Where a drive shaft leaves a washing robot between hull and lid, a fixed block 12 mm thick stands on the hull's rim: a round head of 22 mm radius about the shaft's axis, with straight sides down to the rim 15.9 mm below. The lid comes down over it with a notch of 25.5 mm radius, also straight-sided below the axis, in a 2 mm wall that lies 9 to 11 mm from the block's inner face. This part closes the gap against hose water each time the lid shuts, and must meet a flat gasket that ends 27 mm either side of the axis; 200 a year.

The gap is an arch 3.5 mm wide that opens and closes with the lid, so the seal has to be soft and stay on one side. I use closed-cell foam, cut as an arch and glued to the block.

Its inside fits the block at 22 mm radius and its outside is 27 mm. The lid's notch squeezes the 5 mm of foam to 3.5, or by 30%.

The legs run straight down to the hull's rim, 15.9 mm below the axis. Their outer sides are 54 mm apart, exactly where the flat gasket's ends arrive, so the two foams touch.

It is 8 mm wide. Laid flush with the block's outer face, it covers 4 to 12 mm from the inner one, which takes in the lid's wall with 1 mm to spare outside.

CAD program (CadQuery, mm):

```python
"""Notch seal. The origin is on the shaft's axis, 4 mm outward from the block's inner face; Y points up and Z outward."""

import math
import cadquery as cq

TUB_TOP = 166
GASKET_W = 8
RAIL_Z = 125
PIVOT_Z = RAIL_Z
ARM_ANGLE = 22
CASE = 152
MOTOR_Z = PIVOT_Z + CASE * math.sin(math.radians(ARM_ANGLE))
ARCH_R = 22
ARCH_FOAM = 5


def arch(radius, height):
    """A round-headed outline about the origin, reaching down by height."""
    return (
        cq.Workplane("XY")
        .moveTo(-radius, -height)
        .lineTo(-radius, 0)
        .threePointArc((0, radius), (radius, 0))
        .lineTo(radius, -height)
        .close()
    )


def make_notch_seal():
    height = MOTOR_Z - TUB_TOP
    opening = arch(ARCH_R, height).extrude(GASKET_W)
    return arch(ARCH_R + ARCH_FOAM, height).extrude(GASKET_W).cut(opening)


result = make_notch_seal()
```
